- The pressure tube of a double-acting pneumatic cylinder. It guides the piston and joins two end caps whose faces are 123 mm apart.
- Piston: runs in a 32 mm bore on a plastic band. Its seal lips are 32.7 mm across when free and must enter from an end unharmed.
- Caps: each has a spigot 31.9 mm across and 6 mm long, with a 31 x 1.2 mm O-ring at its root to be squeezed by about 20%. Their joint faces are 45.4 mm square with four corner lobes, waisted at both sides and below to a 36.8 mm circle. Apart from the switch rib, stay inside that outline.
- Four M6 screws enter each end by 13 mm, on a 32.5 mm square, with 3.3 kN each.
- Switches clamp along the top on a dovetail rib: crest 4.2 mm, foot 3.4 mm, height 4.5 mm.
- Air at 12 bar, with peaks of 25 bar at the ends. Washed daily.
- 20,000 a year.

Bore, rib and screw holes all run the full length, so one extruded section in 6063-T6 forms them together. The bore is drawn to size, the bar sawn, and only the ends are machined before anodising.

The wall is 2.2 mm at the waists. A counterbore of 33.8 mm, 1.7 mm deep, houses each O-ring: the gap of (33.8 − 31.9) / 2 = 0.95 mm squeezes 1.2 mm of rubber by 21%. It leaves 1.3 mm of wall, where 25 bar gives 2.5 × 16.9 / 1.3 = 33 MPa.

Behind it, a 30 degree lead-in starts at 33.4 mm, wider than the free seal lips, and closes them gently to 32 mm.

The lobes carry 5 mm holes from end to end, tapped M6 for 16 mm, 3 mm more than the screws use. Two hollows under the flat top take out metal and leave a 2.1 mm skin.

CAD program (build123d, mm):

```python
"""Barrel."""

import math
from build123d import *

bore, stroke = 32, 85
body_length = 94 + stroke           # ISO 15552: between the mounting faces
cap_length = 28
barrel_length = body_length - 2 * cap_length
screw_square = 32.5                 # ISO 15552: TG
side, belly_d = 45, 36.4
waist_apex = 9.3                    # where the 45 degree flanks of a waist would meet
crease_r = 1
barrel_edge_r = 1.5
rail_top, rail_neck, rail_height, rail_root_r, rail_tip_r = 4.2, 3.4, 4.5, 0.8, 0.4
void_from, void_to, void_wall, void_r = 3, 11.2, 2.1, 0.8     # two hollows under the flat top
barrel_lead, barrel_tap_depth = 1.2, 16                       # lead-in for the seals, M6 in each lobe
ring_seat_d = 33.8
ring_seat_depth = 1.7
m6 = 6
m6_core = 5
lead_in = 0.3                       # chamfer at the mouths of tapped holes and seats
corners = [(x * screw_square / 2, y * screw_square / 2) for x, y in ((-1, 1), (1, 1), (1, -1), (-1, -1))]


def slope(degrees):
    return math.tan(math.radians(degrees))


def half_section(points):
    """The half section of a round piece, from (diameter, z) corners; a third number rounds a corner."""
    with BuildSketch(Plane.XZ) as sketch:
        with BuildLine():
            Polyline([(d / 2, z) for d, z, *_ in points], close=True)
        make_face()
        for d, z, r in [point for point in points if len(point) == 3]:
            fillet(sketch.vertices().sort_by_distance((d / 2, z, 0))[0], r)
    return sketch.sketch


def lobed_profile(proud, edge_r):
    """The outline that barrel and caps share."""
    half, apex = side / 2 + proud, waist_apex + proud * math.sqrt(2)
    with BuildSketch() as sketch:
        RectangleRounded(2 * half, 2 * half, half - screw_square / 2)
        with PolarLocations(0, 3, start_angle=180, angular_range=270):
            Polygon((apex, 0), (apex + half, -half), (apex + half, half), align=None, mode=Mode.SUBTRACT)
        Circle(belly_d / 2 + proud)
        fillet([v for v in sketch.vertices() if abs(min(abs(v.X), abs(v.Y)) - (half - apex)) < 0.01], edge_r)
        fillet([v for v in sketch.vertices() if abs(math.hypot(v.X, v.Y) - belly_d / 2 - proud) < 0.01 and min(abs(v.X), abs(v.Y)) > 1], crease_r)
    return sketch.sketch


def barrel_section():
    """The extruded section without its round holes."""
    top, crest = side / 2, side / 2 + rail_height
    with BuildSketch() as voids:
        with Locations(*[(way * (void_from + void_to) / 2, (top - void_wall) / 2) for way in (-1, 1)]):
            Rectangle(void_to - void_from, top - void_wall)
        Circle(belly_d / 2, mode=Mode.SUBTRACT)
        fillet(voids.vertices(), void_r)
    outline = lobed_profile(0, barrel_edge_r)
    with BuildSketch() as sketch:
        add(outline)
        Polygon((-rail_neck / 2, top), (rail_neck / 2, top), (rail_top / 2, crest), (-rail_top / 2, crest), align=None)
        fillet([v for v in sketch.vertices() if abs(v.Y - top) < 0.01 and abs(v.X) < rail_top], rail_root_r)
        fillet(sketch.vertices().group_by(Axis.Y)[-1], rail_tip_r)
        add(voids.sketch, mode=Mode.SUBTRACT)
    return sketch.sketch


def barrel_mouth():
    """Either end of the bore: the seat of the cap's O-ring, then the lead-in for the piston's seals."""
    return [(ring_seat_d + 2 * lead_in * slope(30), 0), (ring_seat_d, lead_in), (ring_seat_d, ring_seat_depth),
            (bore + 2 * barrel_lead * slope(30), ring_seat_depth), (bore, ring_seat_depth + barrel_lead)]


mouth = barrel_mouth()
with BuildPart() as barrel:
    extrude(barrel_section(), barrel_length)
    revolve(half_section([(0, 0), *mouth, *[(d, barrel_length - z) for d, z in mouth[::-1]], (0, barrel_length)]), Axis.Z, mode=Mode.SUBTRACT)
    for end in (Plane.XY.reverse(), Plane.XY.offset(barrel_length)):
        with Locations(end), Locations(*corners):
            Hole(m6_core / 2, barrel_length)
            CounterSinkHole(m6 / 2, m6 / 2 + lead_in, barrel_tap_depth, 60)

result = barrel.part
```
